The outer half of a robot's left arm needs a skin from the upper joint down over the elbow. Datum: centre of the upper joint, x forward, y outward, z up. Above, a 68 mm round cover ends at z = 0.3 and turns against this one. The elbow's axis lies along y at x = 16, z = −94; the heads of its six output screws reach y = 33 within a 32.5 mm circle and should stay accessible. The forearm's ring, up to 36.1 mm in radius and 13.5 mm to each side of y = 0, swings there from 30° past straight to 150° bent. The forearm's cover swings with it, hollowed to a radius of 37.4 mm about the same axis. A snap-in cap, 40 mm across, closes the elbow's side, seated at y = 37.4. The inner half is already screwed to the frame and meets this piece at y = 0. No screw may show outside. 1,000 a year.

I mould it in PC-ABS, 2 mm thick, and paint it silver. The mould opens along y, and the walls lean about one degree from the parting plane at y = 0.

The top ends round, 68 mm across, 0.6 mm below its neighbour. The lower end is rounded about the elbow's axis, drawn at 36.5 mm radius on the parting plane. The walls' lean and curve leave about 36 mm of it beside the ring, level with the ring's highest rib and at least 1.4 mm clear of the forearm's cover. A slot is cut back to y = 14.2, so the ring swings past with 0.7 mm of room, and a bevel finishes its edge.

So that no screw shows, three posts inside take tapping screws driven from the inner half. Each post has a 2.4 mm pilot hole and ends in a spigot that stands 1.9 mm past the parting plane and enters the other half.

The cap sits in a 40.4 mm recess over a 1.5 mm land, behind which it snaps. The opening in the land is 36.4 mm, wider than the circle of screw heads, so the elbow can be unscrewed with the cover on.

The part in CadQuery (millimetres):

```python
"""Left outer arm cover."""

import math
import cadquery as cq

ELBOW_FORWARD, ELBOW_DROP = 16, 94
WALL = 2
DRAFT, BOSS_DRAFT = 0.02, 0.011  # slopes: a good degree on walls, a good half on bosses
ELBOW_R, ELBOW_HALF, ELBOW_BAND = 36.5, 39, 13.5
SMALL_CAP = 40
ARM_ROWS = [(-94, -20.5, 52.5, 39, 5, 4), (-78, -27, 48.5, 39, 4.7, 3.8), (-61, -31.5, 33.5, 37.5, 4, 3.6), (-35, -33, 30, 34.5, 2.4, 2.4), (-16, -33.5, 31.5, 34.2, 2.15, 2.15), (-0.3, -34, 34, 34, 2, 2)]


def outline(z, back, front, half, full_x, full_y):
    """A level section of a lofted body, as two splines that meet on the y axis, which is also the way its mould opens."""
    def spot(t):
        c, s = math.cos(t), math.sin(t)
        x, y = math.copysign(abs(round(c, 12)) ** (2 / full_x), c), math.copysign(abs(round(s, 12)) ** (2 / full_y), s)
        along, across = (back + front) / 2 + (front - back) / 2 * x, half * y
        lean = DRAFT * min(1, max(full_x, full_y) - 2)
        return cq.Vector(along - lean * abs(across) * x, across, z)

    edges = []
    for start in (math.radians(90), math.radians(270)):
        fine = [spot(start + k * math.pi / 100) for k in range(101)]
        run = [0]
        for a, b in zip(fine, fine[1:]):
            run.append(run[-1] + (b - a).Length)
        points = [fine[0]]
        for k in range(1, 14):
            s = run[-1] * k / 14
            i = sum(r <= s for r in run) - 1
            points.append(fine[i] + (fine[i + 1] - fine[i]) * ((s - run[i]) / (run[i + 1] - run[i])))
        points.append(fine[-1])
        way = cq.Vector(-math.sin(start), math.cos(start), 0) * (run[-1] / 14)
        edges.append(cq.Edge.makeSpline(points, tangents=[way, way * -1], parameters=[float(k) for k in range(15)], scale=False))
    return cq.Wire.assembleEdges(edges)


def even(rows, count):
    """Rows at even steps, on curves that pass through the given ones and never overshoot them."""
    steps = [math.hypot(b[0] - a[0], max(abs(v - u) for u, v in zip(a[1:4], b[1:4]))) for a, b in zip(rows, rows[1:])]
    rates = [[(v - u) / h for u, v in zip(a, b)] for a, b, h in zip(rows, rows[1:], steps)]
    slopes = [rates[0], *([2 * p * q / (p + q) if p * q > 0 else 0 for p, q in zip(a, b)] for a, b in zip(rates, rates[1:])), rates[-1]]
    out = []
    for i in range(count):
        s, k = i * sum(steps) / (count - 1), 0
        while k < len(steps) - 1 and s > steps[k]:
            s, k = s - steps[k], k + 1
        t, h = s / steps[k], steps[k]
        out.append([(1 + 2 * t) * (1 - t) ** 2 * a + t * (1 - t) ** 2 * h * p + t * t * (3 - 2 * t) * b + t * t * (t - 1) * h * q for a, b, p, q in zip(rows[k], rows[k + 1], slopes[k], slopes[k + 1])])
    return out


def barrel(row):
    """Rows that close a link downward round its joint."""
    z, back, front, half, full_x, full_y = row
    middle, deep, out = (back + front) / 2, (front - back) / 2, []
    for angle in (15, 30, 45, 58, 70, 80):
        c, s = math.cos(math.radians(angle)), math.sin(math.radians(angle))
        out.append((z - deep * s, middle - deep * c, middle + deep * c, half * (1 - s ** full_x) ** (1 / full_y), 2 + (full_x - 2) * c ** 3, full_y))
    return out


def body(rows, wall=0, count=20):
    """A smooth solid through the rows. With wall: the room inside it, which runs past the open top."""
    if wall:
        near = [(rows[max(k - 1, 0)], rows[min(k + 1, len(rows) - 1)]) for k in range(len(rows))]
        rows = [[r[0], *(r[i] + way * min(wall * math.hypot(1, (b[i] - a[i]) / (b[0] - a[0])), 0.5 * r[3]) for i, way in ((1, 1), (2, -1), (3, -1))), *r[4:]] for r, (a, b) in zip(rows, near)]
        rows[-1][0] += 0.5
    rows = [*barrel(rows[0])[::-1], *rows]
    solid = cq.Solid.makeLoft([outline(*r) for r in even(rows, count)])
    roof = (
        cq.Workplane("YZ", origin=(-300, 0, rows[0][0]))
        .polyline([(0, 0.01), (100, 100 * DRAFT), (100, -5), (-100, -5), (-100, 100 * DRAFT)])
        .close()
        .extrude(600)
    )
    return cq.Workplane(obj=solid).cut(roof)


CAP_SEAT, CAP_LAND = 1.6, 1.5
SPIGOT, SPIGOT_PLAY = 2, 0.1  # each screw post enters the other half's boss
SCREW_POST = 5.8
SCREW_PILOT = 2.4
CORE_PIN = 22
FAR = 700
ARM_TIES = [(21, -20), (21, -34), (-22, -34)]  # x, z


def taper(x, z, diameter, start, end):
    """A drafted pin or boss along y, which grows from start to end."""
    length = abs(end - start)
    way = cq.Vector(0, math.copysign(1, end - start), 0)
    return cq.Workplane(obj=cq.Solid.makeCone(diameter / 2, diameter / 2 + BOSS_DRAFT * length, length, cq.Vector(x, start, z), way))


def elbow_slot():
    return (
        cq.Workplane("XZ")
        .polyline([(60, -41), (20, -41), (-40, -90), (-40, -140), (60, -140)])
        .close()
        .extrude(ELBOW_BAND + 0.7, both=True)
    )


def elbow_bevel():
    """The bright rim along the joint's slot; above the joint it leans with the cover."""
    lean, rise = -10, 27
    radius, edge, wide = ELBOW_R + 0.3, ELBOW_BAND + 0.6, 3.5
    end = 16 - ELBOW_DROP
    reach, angle = math.hypot(lean, rise), math.degrees(math.atan2(rise, lean))
    low, high = 2 * (radius - 1.5), 2 * (radius + 0.7)
    rim = (
        cq.Workplane("XZ", origin=(ELBOW_FORWARD + lean / 2, edge, -ELBOW_DROP + rise / 2))
        .slot2D(reach + low, low, angle)
        .workplane(offset=-wide)
        .slot2D(reach + high, high, angle)
        .loft(ruled=True)
    )
    return cq.Workplane("XY", origin=(-110, edge, -200)).box(170, wide, end + 200, centered=False).cut(rim)


cap = cq.Workplane("XZ", origin=(ELBOW_FORWARD, ELBOW_HALF - CAP_SEAT, -ELBOW_DROP))

# the room, less the screw posts and the land under the elbow's cap
room = body(ARM_ROWS, WALL)
for x, z in ARM_TIES:
    room = room.cut(taper(x, z, SCREW_POST, -1, 120))
room = room.cut(cap.workplane(offset=CAP_LAND).circle((SMALL_CAP + 3) / 2).extrude(-CAP_LAND - 10))

cover = body(ARM_ROWS).cut(room).cut(elbow_slot()).cut(elbow_bevel())

# pilot holes core the screw posts out
for x, z in ARM_TIES:
    cover = cover.cut(taper(x, z, SCREW_PILOT - 2 * BOSS_DRAFT * CORE_PIN, CORE_PIN, -1))

# seat of the elbow's cap
cover = cover.cut(cap.circle((SMALL_CAP + 0.4) / 2).extrude(-10))
cover = cover.cut(cap.workplane(offset=CAP_LAND + 1).circle((SMALL_CAP - 3.6) / 2).extrude(-CAP_LAND - 2))

# what lies on the left of the parting plane
cover = cover.intersect(cq.Workplane("XY").box(2 * FAR, FAR, 2 * FAR, centered=(True, False, True)))

# spigots
for x, z in ARM_TIES:
    spigot = taper(x, z, SCREW_POST - 2 * BOSS_DRAFT * (SPIGOT - 1), SPIGOT_PLAY - SPIGOT, 0)
    cover = cover.union(spigot.cut(taper(x, z, SCREW_PILOT + 0.5, 1, -SPIGOT)))

result = cover
```
